The engine room of an amphibious vehicle is shut by a flat 10 mm cover, 1,220 × 1,620 mm with 50 mm corner radii, over a roof opening of 1,120 × 1,520 mm with 40 mm radii. A soft foam gasket, 6 mm thick and 10 mm wide, lies 1 mm outside the opening's edge, and seals best when squeezed by a third. Twelve M10 bolts, in tapped holes right through the 12 mm roof, pull the cover down. From the common centre they stand at 585 mm to each side and 785 mm to front and rear, with others between on the same lines: 195 mm to each side of the centre on the front and rear lines, and 262 mm to front and rear of it on the side lines. Design what keeps them from crushing the gasket. The cover comes off for engine work, in salt air; twelve sets a year.

Foam can't set its own squeeze: tight bolts would flatten it and bow the cover between them. A hard stop of 4 mm leaves the 6 mm gasket squeezed by exactly a third. Loose washers would do that only at the bolts, and would get lost when the cover is off, so I make one continuous frame that the bolts clamp through. It is laser-cut from 4 mm 5052-H32, the same metal as roof and cover. Outside it matches the cover. Inside it stands 14 mm back from the opening, which leaves the gasket 3 mm to spread. The land is 36 mm wide, and twelve 11 mm holes take the bolts, all outside the gasket, so that no bolt pierces it. That puts their threads on its wet side, and they go right through the roof, so each bolt must go in with thread sealant, put on afresh whenever the cover has been off.

The part in build123d (millimetres):

```python
"""Engine spacer."""

from build123d import *

GASKET_GAP = 4
ENGINE_OPENING = (1120, 1520)
ENGINE_COVER = (1220, 1620)
COVER_BOLTS = [(x, y) for x in (-585, -195, 195, 585) for y in (-785, -262, 262, 785) if abs(x) > 500 or abs(y) > 700]
GASKET_LAND = (1, 11, 14)  # from an opening to the inner and outer edge of its gasket, and to the spacer round it
CLEAR = {3: 3.4, 4: 4.5, 5: 5.5, 6: 6.6, 8: 9, 10: 11, 12: 13.5, 16: 17.5, 20: 22}  # ISO 273


def holes(diameter, points):
    """Round holes in the open sketch."""
    with Locations(*points):
        Circle(diameter / 2, mode=Mode.SUBTRACT)


def round_opening(opening, margin, mode=Mode.ADD):
    RectangleRounded(opening[0] + 2 * margin, opening[1] + 2 * margin, 40 + margin, mode=mode)


opening = ENGINE_OPENING
cover = ENGINE_COVER
bolts = COVER_BOLTS

with BuildPart() as spacer:
    with BuildSketch():
        RectangleRounded(*cover, 50)
        round_opening(opening, GASKET_LAND[2], Mode.SUBTRACT)
        holes(CLEAR[10], bolts)
    extrude(amount=GASKET_GAP)

result = spacer.part
```
